Each slot of a motor stator is filled with enamelled wire of 1.06 mm and opens to the rotor through a narrow mouth. A closure must keep the wires in and insulate them from the steel at that mouth. Radii are from the stator's axis.

- Stator 260 mm long, bore radius 50 mm.
- Mouth 2.6 mm wide, from radius 50 to 51.
- The slot is already lined with 0.3 mm film, whose legs end at radius 52.6 and which stands 3 mm out of each end of the stator.
- Between the liner's legs the slot is 3.4 mm wide at radius 52.6, and each side opens by 5°.
- Nothing may enter the rotor's space inside radius 50.
- DC link up to 750 V; the winding trips at 140 °C.
- Pushed in from the end, behind the coil, then impregnated with resin.
- 72,000 a year.

A flat strip would leave a gap beside the liner's ends, where a wire could reach steel. I fold a U from 0.3 mm PET film, cut on a rule die. At 72,000 a year a plain blank and one fold matter.

- The round of the U faces the mouth. Its outer radius is 1.7 mm, so at 3.4 mm across it cannot pass the 2.6 mm opening, and it stays 0.9 mm outside the rotor's space.
- The legs run 3 mm outward inside the liner's legs, at the same 5°. That lap lengthens the path from wire to steel, and resin bonds it.
- It is 266 mm long, level with the liner at both ends.

The ends have no lead-in, so the inserting tool must guide them. PET is normally kept below about 130 °C, so its life near the 140 °C trip has to be tested.

The model, in build123d:

```python
"""Slot wedge.

The origin is the middle of its round, 52.6 mm from the stator's axis, at one end of the wedge.
X points away from the stator's axis, and Z runs along the slot.
"""

import math
from build123d import *

STACK_L = 260
SLOTS = 36
TOOTH_W = 4.9
LINER_T, CUFF, RESIN_GAP = 0.3, 3, 0.02
WEDGE_R, WEDGE_LAP = 52.6, 3  # the wedge is a U of the same film, whose legs lie inside the liner's
SLOT_PLAY = 0.1
HALF_SLOT = 180 / SLOTS
LINER_L = STACK_L + 2 * CUFF
WEDGE_BEND_R = WEDGE_R * math.sin(math.radians(HALF_SLOT)) - TOOTH_W / 2 - SLOT_PLAY - 2 * (RESIN_GAP + LINER_T)
bend_r = WEDGE_BEND_R
leg = WEDGE_LAP
way = -1

r = bend_r + LINER_T / 2
root, run = Vector(polar(r, 90 + HALF_SLOT)), Vector(polar(-way * leg, HALF_SLOT))
with BuildPart() as channel:
    with BuildSketch():
        with BuildLine():
            ThreePointArc(root, (way * r, 0), (root.X, -root.Y))
            Line(root, root + run)
            Line((root.X, -root.Y), (root.X + run.X, -root.Y - run.Y))
        trace(line_width=LINER_T)
    extrude(amount=LINER_L, dir=(0, 0, 1))

result = channel.part
```
